A measuring wheel rides on moving strip and hangs from two vertical plungers. Each slides in a bush in a fixed arm.

Datum: underside of the arm.

- Arm: steel, 16 mm thick, with two 16 mm holes 40 mm apart.
- Plunger: steel, 11.9 mm, moving 13 mm in all. Its head stops on top, level with the arm's upper face.
- A spring round the plunger, 16 mm outside and 13 mm inside, pushes up on the bush with up to 33 N.
- With the wheel fully raised, its carrier is 90 mm below the arm. Leave at least 40 mm of that for the spring.
- The strip lifts the wheel with 53 N, 65 mm to one side of the plungers' midpoint. Friction may take a third of that at most.
- Dusty, seldom oiled.
- 80 a year.

The off-centre wheel tries to tilt the plungers, and a short guide would bind. Each bush takes half of 53 N x 65 mm. Over a length of 60 mm that is 29 N at either end. Four such contacts at a friction of 0.1, that of oiled bronze on steel, cost 11.5 N, or 0.22 of the lifting force. A bush only as long as the arm is thick would cost 0.8.

So 44 mm of the 60 hang below the arm, which leaves 46 mm for the spring.

Seldom oiled, a bush of solid bronze such as CuSn12 would run dry: at a friction of 0.2 the contacts would cost 23 N, or 0.43 of the lifting force, and a third is allowed. It cannot grow enough: the plunger's head fixes its top, and the spring leaves 6 mm below, where 18 would be needed. So the bush is of oil-filled sintered bronze, which feeds the plunger from its pores. That keeps the friction near 0.1 without oiling, and the loss near 0.22; a third allows a friction of 0.15.

The bush is turned and bored to 12 mm in one holding, with a sharp tool and no reamer, so that its pores stay open, and then soaked in oil again. Its upper 16 mm are 16.04 mm in diameter, a press fit. Below that it is 19 mm: the shoulder stops against the arm, so the spring pushes the bush home, and the foot is wide enough to seat the spring.

The model, in build123d:

```python
"""Plunger bush. z points up from its foot, which lies 44 mm below the arm's underside."""

from build123d import *

ARM_T = 16
PLUNGER_D = 12
BUSH_D, BUSH_SEAT, BUSH_L = 19, 16, 60  # oil-filled sintered bronze guides of the plungers, pressed into the arm from below
RIGHT = (1, 0, 0)
UP = (0, 0, 1)
DOWN = (0, 0, -1)
LOW = (Align.CENTER, Align.CENTER, Align.MIN)
CUT = Mode.SUBTRACT


def facing(at, way=UP, x=None):
    """A place whose z axis points along way."""
    return Plane(origin=at, z_dir=way, x_dir=x or (DOWN if way[0] else RIGHT)).location


def boss(d, length, *points, way=UP, mode=Mode.ADD):
    with Locations(*[facing(p, way) for p in points or [(0, 0, 0)]]):
        Cylinder(d / 2, length, align=LOW, mode=mode)


def drill(d, depth, *points, way=UP):
    boss(d, depth, *points, way=way, mode=CUT)


def outline(points, plane=Plane.XY):
    """A closed sketch; a third number rounds that corner."""
    with BuildSketch(plane) as sketch:
        with BuildLine():
            Polyline(*[p[:2] for p in points], close=True)
        make_face()
        for u, v, radius in (p for p in points if len(p) == 3):
            fillet(sketch.vertices().sort_by_distance((u, v, 0))[0], radius)
    return sketch.sketch


def turn(points, mode=Mode.ADD):
    """A body of revolution about z, from diameters and heights."""
    revolve(outline([(d / 2, *rest) for d, *rest in points], Plane.XZ), Axis.Z, mode=mode)


seat, shoulder = BUSH_SEAT + 0.04, BUSH_L - ARM_T
with BuildPart() as bush:
    turn([(0, 0), (BUSH_D, 0), (BUSH_D, shoulder), (seat, shoulder), (seat, BUSH_L - 0.5), (seat - 1, BUSH_L), (0, BUSH_L)])
    drill(PLUNGER_D, BUSH_L)  # bored, not reamed, so that the pores stay open

result = bush.part
```
